Inside the rear body of a pedestrian pallet stacker, an upright plate has to tie the back wall to the front bulkhead and carry what lies between them. 400 are needed a year. Heights are from the floor, x runs forward.

- Plate centred 134 mm right of the truck's middle.
- Back wall's inner face at x = 61, its rim at 268 high; bulkhead's rear face at x = 632.
- Battery shelf, underside at 440, from x = 436 forward; it shares a 90 kg battery with other supports.
- Caster seat, 12 mm thick, underside at 225, x = 205 to 365, on the right face. The caster's spring pushes up with 2.3 kN at most, about half of it into this plate.
- Hydraulic pack of about 17 kg on the left face, on two M10 bolts at x = 320 and 380, 285 high. Its tank's bottom is at 80.
- Behind x = 230 a cover lies over the plate: stay below 315 there. Keep at least 50 off the floor.
- Indoor use.

The plate has to meet four neighbours at different heights, which is a matter of outline. One laser-cut piece of S235 does it without tooling, and it welds readily to the body.

I use 8 mm plate. As a beam from wall to bulkhead, 236 mm deep, it sees about 2 MPa from the caster's 1.2 kN, so strength is no concern.

The foot runs at 70 mm, 10 below the oil tank, so a bump in the floor meets the plate first. The top runs at 306 under the cover, then climbs from x = 416 to the shelf and supports it from x = 451 to the bulkhead. At the back the corner is cut off, from 306 down to 258, so the plate meets the wall below its rim.

Two 11 mm holes take the pack's bolts, with 15 mm of plate left above them. The long edges are broken 0.3 mm so that the powder coat holds on them.

The part in build123d (millimetres):

```python
"""Caster web."""

import math
from build123d import *

X, Y, Z = Vector(1, 0, 0), Vector(0, 1, 0), Vector(0, 0, 1)
HUNG = (Align.CENTER, Align.CENTER, Align.MAX)
EDGE_BREAK = 0.3  # of the large steel pieces' cut edges, which are dressed with a flap disc before blasting
BODY_REAR = 52
BODY_FRONT = 640
REAR_R = 2400
SKIRT_T = 5
RIM_Z = 268
PLATE_T, SEAT_T = 8, 12
BULKHEAD_X = BODY_FRONT - PLATE_T
CASTER_WEB_Y = -134
WEB_FOOT = 70
SHELF_Z = 440
SHELF_X = 436
SEAT_Z = 294
PACK_X = 350
PACK_Z = 270
PACK_BOLTS = (-30, 30)
PACK_BOLT_Z = 15


def place(x, y, z, up=Z, along=None):
    """A piece's place: its origin, and where its z and x point."""
    return Plane((x, y, z), along or (X if abs(Vector(up).X) < 0.9 else Y), up).location


def holes(d, depth, up, *spots):
    """Plain holes that go in at the spots of a face that looks up."""
    with Locations(*[place(*spot, up) for spot in spots]):
        Cylinder(d / 2, depth, align=HUNG, mode=Mode.SUBTRACT)


def break_edges(faces, dress=chamfer):
    """A small chamfer or round along the rim of the faces."""
    edges = [edge for face in faces for edge in face.edges()]
    dress([edge for edge in edges if edges.count(edge) == 1], EDGE_BREAK)


def side_plate(corners, thickness):
    """The plate of an (x, z) outline, about y = 0."""
    with BuildSketch(Plane.XZ) as outline:
        Polygon(*corners, align=None)
    extrude(outline.sketch, thickness / 2, both=True)


def rear_wall_x(y):
    return BODY_REAR + REAR_R - math.sqrt((REAR_R - SKIRT_T) ** 2 - y * y)


def web_outline(y, top):
    rear = rear_wall_x(abs(y) + PLATE_T / 2)
    return [(rear, WEB_FOOT), (BULKHEAD_X, WEB_FOOT), (BULKHEAD_X, SHELF_Z), (SHELF_X + 15, SHELF_Z), (SHELF_X - 20, top), (rear + 40, top), (rear, RIM_Z - 10)]


with BuildPart() as part:
    side_plate(web_outline(CASTER_WEB_Y, SEAT_Z + SEAT_T), PLATE_T)
    break_edges(part.faces().filter_by(Plane.XZ))
    holes(11, PLATE_T, Y, *[(PACK_X + dx, PLATE_T / 2, PACK_Z + PACK_BOLT_Z) for dx in PACK_BOLTS])

result = part.part
```
